Design the main side member of a small shuttle's ladder chassis; 40 are needed a year. All positions run both ways from the middle of its length. Cross beams close its ends at 1,590. Vertical M12 bolts at 1,210 and 1,370 hold the axle subframes, each clamping with 35 kN through a spacer tube 30 mm outside. Side arms join its outer face at 150, 470 and 780. M6 blind rivet nuts, which need 9 mm holes, sit on top at 1,440, 1,500 and 1,560 and underneath at 950, 1,130 and 1,520. The floor rests on its top, 220 mm above the road, and its underside stays at least 110 mm up. A doubling member on the inner face, reaching to 1,160, shares the bending. This member's own share peaks at 0.87 kN m at rest and 2.3 kN m when the suspension bottoms. It sees road spray.

Bending in a height of 110 mm decides the section. A 50 × 100 × 4 box in 6061-T6 has a modulus of 28,800 mm³, so it bears 30 MPa at rest and 80 MPa at the worst, against about 115 beside welds. Aluminium also stands road spray without rusting from inside.

The rail is sawn to 3,180 mm and drilled in a jig, which needs no tool of its own beyond that jig. The four bolt positions get 30.1 mm holes through both walls, so that the spacer tubes pass right through and take the 35 kN; the hollow box would cave in under it. The 9 mm holes for the rivet nuts go through one wall only, three at each end on top and three underneath. A 6 mm hole in the underside, at the middle, drains the box. The side arms and end beams are welded to plain faces, so the rail needs no other features.

The model, in OpenSCAD:

```openscad
// Rail.

$fn = 96;

RAIL = [50, 100, 4, 1];  // box sections: wide, high, wall, corner
RAIL_HALF = 1590;
RAIL_SLEEVE = 30;
RIVET_NUT = 9;  // M6: hole
SHELF_BOLTS = [1440, 1500, 1560];
TRAY_BOLTS = [950, 1130, 1520];
AXLE_Y = 1290;
FOOT_BOLT = 80;
eps = 0.01;

module box_section(section) {
    wide = section[0];
    high = section[1];
    wall = section[2];
    corner = section[3];
    difference() {
        offset(r = corner) offset(delta = -corner) square([wide, high], center = true);
        square([wide - 2 * wall, high - 2 * wall], center = true);
    }
}

// A hole along z, from the height bottom up through depth
module bore(d, x, bottom, depth) {
    translate([x, 0, bottom - eps]) cylinder(d = d, h = depth + 2 * eps);
}

module rail_bores() {
    high = RAIL[1];
    wall = RAIL[2];
    for (end = [-1, 1]) {
        for (k = [-1, 1])
            bore(RAIL_SLEEVE + 0.1, end * AXLE_Y + k * FOOT_BOLT, -high / 2, high);
        for (y = SHELF_BOLTS)
            bore(RIVET_NUT, end * y, high / 2 - wall, wall);
        for (y = TRAY_BOLTS)
            bore(RIVET_NUT, end * y, -high / 2, wall);
    }
    // vent
    bore(6, 0, -high / 2, wall + 1);
}

difference() {
    rotate([90, 0, 90])
        linear_extrude(height = 2 * RAIL_HALF, center = true)
            box_section(RAIL);
    rail_bores();
}
```
